Each of a robot arm's two main joints needs a piece that passes torque from the gearing to the link, 600 a year in all. Heights are in mm from the joint's mounting face; everything is on the joint's axis.

- Gearing: a thin steel cup with a 16 mm bore lies against the piece at height 3. Eight M5 screws on a 24 mm circle, at 7.5 kN each, and two 3 mm spring pins, opposite each other on a 27 mm circle and midway between screws, come up through it.
- Bearing inner ring: 50 mm bore, heights 7 to 20. A clamp ring, itself bored 34 mm, fills its bore up to height 10 and pulls it upward with eight M3 screws on a 43 mm circle.
- A seal runs on a 60 mm surface, heights 20.5 to 27.5.
- Link: a 60 mm recess whose floor is at height 32, eight M8 screws on a 42 mm circle, and a 5 mm dowel 10 mm off the axis, in line with one of the screws.
- Peak torque 74 N m, tipping moment 71 N m.
- Grease below must not reach the link.

Four neighbours centre on this piece: cup, bearing, seal and link. It is turned with all diameters in one chucking, so they share an axis, and the holes follow on the mill.

The steps follow the neighbours: a 16 mm spigot for the cup, a 33 mm nose, a 50 mm journal and a 60 mm head. The head is the bearing's shoulder, the seal's running surface and the link's pilot. The journal starts at height 10.2, so the clamp ring stops 0.2 mm short of it and always presses on the bearing.

Torque passes by friction under the M5 screws: 8 × 7.5 kN × 0.15 × 12 mm = 108 N m, against 74. Those screws load their threads hard, so I use 42CrMo4 and tap 9.5 mm deep.

Every hole is blind. About 4 mm of height separates the ends of the M5 holes from those of the M8 holes above. The thinnest steel is at height 20, where the full diameter of the M8 tap drills ends 25 − 21 − 3.4 = 0.6 mm inside the journal's surface. It is unbroken, so grease has no way through, but the M8 holes must go no deeper and no further out. The steel stays bright.

The model, in build123d:

```python
"""Output flange."""

import math
from build123d import *

FIT = 0.03  # play of a spigot in its H7 bore, taken off the spigot
CLOSE_FIT = 0.01  # the same on the spigots that centre a strain wave set, in H6 bores
LEAD_IN, EDGE = 0.5, 0.3  # chamfers on seats, and on other turned edges
PITCH = {3: 0.5, 4: 0.7, 5: 0.8, 6: 1, 8: 1.25}
TAP_DRILL = {3: 2.5, 4: 3.3, 5: 4.2, 6: 5, 8: 6.8}
DRILL_POINT = 140
REAM_STOCK, REAM_RUN_OUT = 0.2, 1
RING_GAP = 0.2


def bolt_circle(diameter, count, start=0, x=0):
    angles = [math.radians(start + 360 * k / count) for k in range(count)]
    return [(x + diameter / 2 * math.cos(a), diameter / 2 * math.sin(a)) for a in angles]


JOINT_H = 30
ROLLER_BORE = 50
ROLLER_W = 13
ROLLER_Z = 7
ROLLER_TOP = ROLLER_Z + ROLLER_W
OUTPUT_D, OUTPUT_PILOT, OUTPUT_NOSE_D, OUTPUT_THREAD = 60, 2, 33, 10
OUTPUT_TOP = JOINT_H + OUTPUT_PILOT
OUTPUT_HOLES = bolt_circle(42, 8)
OUTPUT_DOWEL_AT = (10, 0)
OUTPUT_DOWEL_D = 5
DOWEL_DEPTH = 7
CLAMP_SPIGOT = 3
CLAMP_THREAD = 7
CLAMP_HOLES = bolt_circle(43, 8, 22.5)
CUP_BORE = 16
CUP_HOLES = bolt_circle(24, 8)
CUP_Z = 3
CUP_THREAD = 9.5
CUP_SCREW = 5
CUP_DOWEL_TURN = 22.5
CUP_DOWEL_D = 3
CUP_DOWEL_DEPTH = 5
CUP_DOWELS = bolt_circle(27, 2, CUP_DOWEL_TURN)
CLAMP_TOP = ROLLER_Z + CLAMP_SPIGOT
OUTPUT_STEP = CLAMP_TOP + RING_GAP
OUTPUT_SECTION = [
    (0, 0), (CUP_BORE - CLOSE_FIT, 0, LEAD_IN), (CUP_BORE - CLOSE_FIT, CUP_Z), (OUTPUT_NOSE_D, CUP_Z, EDGE), (OUTPUT_NOSE_D, OUTPUT_STEP),
    (ROLLER_BORE, OUTPUT_STEP, LEAD_IN), (ROLLER_BORE, ROLLER_TOP), (OUTPUT_D - FIT, ROLLER_TOP, 1), (OUTPUT_D - FIT, OUTPUT_TOP, LEAD_IN), (0, OUTPUT_TOP)]


def chamfered(section):
    """The corners of a half section as radius and z, with its chamfers drawn out."""
    plain, points = [Vector(p[0] / 2, p[1]) for p in section], []
    for k, corner in enumerate(section):
        here, beside = plain[k], (plain[k - 1], plain[(k + 1) % len(plain)])
        points += [here + (other - here).normalized() * corner[2] for other in beside] if len(corner) > 2 else [here]
    return [(p.X, p.Y) for p in points]


def half_section(section):
    with BuildSketch(Plane.XZ) as sketch:
        with BuildLine():
            Polyline(*chamfered(section), close=True)
        make_face()
    return sketch.sketch


def from_above(points, z):
    return [Location((x, y, z)) for x, y in points]


def from_below(points, z):
    return [Location((x, y, z), (180, 0, 0)) for x, y in points]


def point_length(d):
    return d / 2 / math.tan(math.radians(DRILL_POINT / 2))


def core_depth(size, depth):
    """Depth of the tap drill's full diameter under a thread of that depth."""
    return round(depth + 1.5 * PITCH[size] + 0.1, 1)


def stepped_hole(d, depth, core, core_end):
    cutter = half_section([(0, 0), (d, 0), (d, -depth), (core, -depth), (core, -core_end), (0, -core_end - point_length(core))])
    add(Solid.revolve(cutter.face(), 360, Axis.Z), mode=Mode.SUBTRACT)


def tapped_hole(size, depth):
    stepped_hole(size, depth, TAP_DRILL[size], core_depth(size, depth))


def reamed_hole(d, depth):
    stepped_hole(d, depth, d - REAM_STOCK, depth + REAM_RUN_OUT)


with BuildPart() as flange:
    revolve(half_section(OUTPUT_SECTION), Axis.Z)
    with Locations(*from_above(OUTPUT_HOLES, OUTPUT_TOP)):
        tapped_hole(8, OUTPUT_THREAD)
    with Locations((*OUTPUT_DOWEL_AT, OUTPUT_TOP)):
        reamed_hole(OUTPUT_DOWEL_D, DOWEL_DEPTH)
    with Locations(*from_below(CLAMP_HOLES, OUTPUT_STEP)):
        tapped_hole(3, CLAMP_THREAD)
    with Locations(*from_below(CUP_HOLES, CUP_Z)):
        tapped_hole(CUP_SCREW, CUP_THREAD)
    with Locations(*from_below(CUP_DOWELS, CUP_Z)):
        reamed_hole(CUP_DOWEL_D, CUP_DOWEL_DEPTH)

result = flange.part
```
